- Closes the die from below in a rotary tablet press, sets the fill, takes the pressing force and pushes the tablet out.
- Standard: ISO 18084 type B. Length 133.6 mm, barrel 19 mm, head 25.4 mm with a 30° cone toward the barrel.
- Datum: the die's top face, z = 0.
- Die: 10 mm bore, 22.23 mm deep.
- Guide: 19 mm bore, z = -116 to -67, with a wiper seal above it.
- Motion: the tip moves from z = -20 to +0.1 and must never leave the die.
- The head slides on cams at 1.1 m/s and passes over rolls. A lip over the head's rim pulls the punch down.
- Force: up to 64 kN along the axis, once a turn, 95 turns a minute.
- Tablet face: shallow dome, 1 mm high.
- Abrasive powder, light oil on the barrel. 960 a year.

At full force the tip carries 64 kN / 77.9 mm² = 821 MPa, and the head slides on cams all shift. That calls for O1 tool steel, turned, hardened and ground. The thin rim of the 1 mm cup is the weak spot and must be proved at this force.

Barrel and tip are each 0.04 mm under their bores. That lets them slide while little powder gets past.

The tip's length is the main free choice. At 24 mm, its shoulder stays 1.7 mm below the die when the punch is fully raised. At the lowest point, 2.2 mm of tip is still in the bore.

A curve 7 mm long leads from tip to barrel, so the step has no sharp inside corner. The head has a 9.6 mm flat for the rolls, and a 16 mm radius round it that eases it onto them.

The neck's inside corners, under the head and at the barrel, have a 2 mm radius. At full force the neck carries 64 kN / 196 mm² = 326 MPa every turn, and in hardened steel a crack can start at a sharp corner. Under the head the radius reaches 8.9 mm from the axis, which leaves 1 mm to the lip that pulls the punch down.

The part in OpenSCAD (millimetres):

```openscad
// Lower punch, tip up. Here z = 0 is the head's flat, not the die's top face.

$fn = 96;

PUNCH_L = 133.6;
BARREL_D = 19;
TABLET_D = 10;
CUP = 1;
PUNCH_PLAY = 0.04;

HEAD_D = 25.4;
HEAD_FLAT_D = 9.6;
HEAD_DOME_R = 16;
HEAD_RIM = 5.2;
HEAD_ANGLE = 30;
NECK_D = 15.8;
NECK_END = 24;

// How far a punch head falls away from its flat.
function dome(r) = HEAD_DOME_R - sqrt(pow(HEAD_DOME_R, 2) - pow(max(r - HEAD_FLAT_D / 2, 0), 2));

// Points of an arc around c, from angle a0 to angle a1.
function arc(c, r, a0, a1, n = 24) =
    [for (i = [0 : n]) let (a = a0 + (a1 - a0) * i / n) c + r * [cos(a), sin(a)]];

tip_l = 24;
shoulder_l = 7;
tip_land = 0.2;
neck_r = 2; // in the neck's two inside corners, against cracks

barrel = (BARREL_D - PUNCH_PLAY) / 2;
tip = (TABLET_D - PUNCH_PLAY) / 2;
cone = HEAD_RIM + (HEAD_D - NECK_D) / 2 * tan(HEAD_ANGLE);

// The bevel from neck to barrel leans out from the axis by this angle.
neck_a = atan2(barrel - NECK_D / 2, 2);

// The shoulder runs tangent into the tip.
shoulder_r = (pow(barrel - tip, 2) + pow(shoulder_l, 2)) / (2 * (barrel - tip));
shoulder_a = atan2(shoulder_l, shoulder_r - (barrel - tip));

// The cup is a spherical cap, CUP deep.
cup_rim = tip - tip_land;
cup_r = (pow(cup_rim, 2) + pow(CUP, 2)) / (2 * CUP);

dome_steps = 24;

rotate_extrude()
    polygon(concat(
        [[0, 0]],
        [for (i = [0 : dome_steps])
            let (r = HEAD_FLAT_D / 2 + (HEAD_D - HEAD_FLAT_D) / 2 * i / dome_steps)
            [r, dome(r)]],
        [[HEAD_D / 2, HEAD_RIM]],
        arc([NECK_D / 2 + neck_r, cone + neck_r * tan((90 - HEAD_ANGLE) / 2)], neck_r, 270 - HEAD_ANGLE, 180),
        arc([NECK_D / 2 + neck_r, NECK_END - 2 - neck_r * tan(neck_a / 2)], neck_r, 180, 180 - neck_a),
        [[barrel, NECK_END]],
        arc([tip + shoulder_r, PUNCH_L - tip_l], shoulder_r, 180 + shoulder_a, 180),
        [[tip, PUNCH_L]],
        arc([0, PUNCH_L - CUP + cup_r], cup_r, -90 + asin(cup_rim / cup_r), -90)
    ));
```
